- Anchors the ball joint of an ankle rod to a robot's printed plastic foot.
- Distances are along the joint's bolt, from the leg's middle plane.
- Foot: a rib with a boss, solid from 27 to 50 mm. The boss is 18 mm across, so a hole of up to 12 mm is possible.
- Ball joint: its M5 bolt passes right through the foot. The joint's inner washer, 10 mm across, must sit at 59 mm, which puts the ball at 67 mm, plumb under the crank that drives it.
- A washer and lock nut close the bolt at 27 mm.
- The rod pushes and pulls across the bolt with up to 650 N, reversing at each step.
- Eight a year.

A bolt tightened on plastic works loose as the plastic creeps, so the bush runs the whole way from nut washer to joint, 32 mm, and the bolt clamps metal only.

The ball stands 17 mm outside the boss, and 650 N there bends the bush with 11 N m at the boss face. A shank 9.94 mm across with a 5.1 mm bore has a section modulus of 90 mm³, so it sees 123 MPa, leaving the bolt's help aside. Stainless 303 takes that. A bare M5 bolt would have to carry the same moment on a far smaller section.

In the foot the shank spreads the force over 23 mm of plastic, with an estimated peak of 24 MPa at the mouth. Outside, the diameter grows to 13 mm for the last 9 mm. That collar stops against the boss and sets the ball's distance. It is turned and drilled from bar.

CAD program (FreeCAD, mm):

```python
"""Heel bush. Spreads a rod's force over the whole width of rib and boss; the bolt clamps metal only."""

import FreeCAD as App
import Part
from FreeCAD import Vector

BOND = 0.06
HUB_Z = 42
HUB_T = 11
CRANK_T = 6
BALL_L = 16
RIB_Y = (27, 43)
HEEL_BUSH = 10
HEEL_FLANGE = (13, 9)


def turned(profile):
    """A body of revolution about z from (diameter, z) corners."""
    points = [Vector(d / 2, 0, z) for d, z in profile]
    face = Part.Face(Part.makePolygon(points + [points[0]]))
    return face.revolve(Vector(0, 0, 0), Vector(0, 0, 1), 360)


def stepped(steps, inside=0, lead=0.3):
    """The corners of a shaft from (diameter, from, to) steps, each outer edge broken by lead."""
    points = [(inside, steps[0][1])]
    for k, (d, z0, z1) in enumerate(steps):
        below, above = steps[k - 1][0] if k else 0, steps[k + 1][0] if k + 1 < len(steps) else 0
        broken = z1 - z0 > 2
        points += [(d - 2 * lead, z0), (d, z0 + lead)] if broken and below < d else [(d, z0)]
        points += [(d, z1 - lead), (d - 2 * lead, z1)] if broken and above < d else [(d, z1)]
    return points + [(inside, steps[-1][2])]


CRANK_Z = HUB_Z + HUB_T
HEEL_Y = CRANK_Z + CRANK_T + BALL_L / 2  # the heel's ball stands plumb under the crank's
HEEL_FACE = HEEL_Y - BALL_L / 2 - HEEL_FLANGE[1]
HEEL_BUSH_STEPS = [(HEEL_BUSH - BOND, RIB_Y[0], HEEL_FACE), (HEEL_FLANGE[0], HEEL_FACE, HEEL_FACE + HEEL_FLANGE[1])]
HEEL_BUSH_BORE = 5.1

result = turned(stepped(HEEL_BUSH_STEPS, HEEL_BUSH_BORE))
Part.show(result)
```
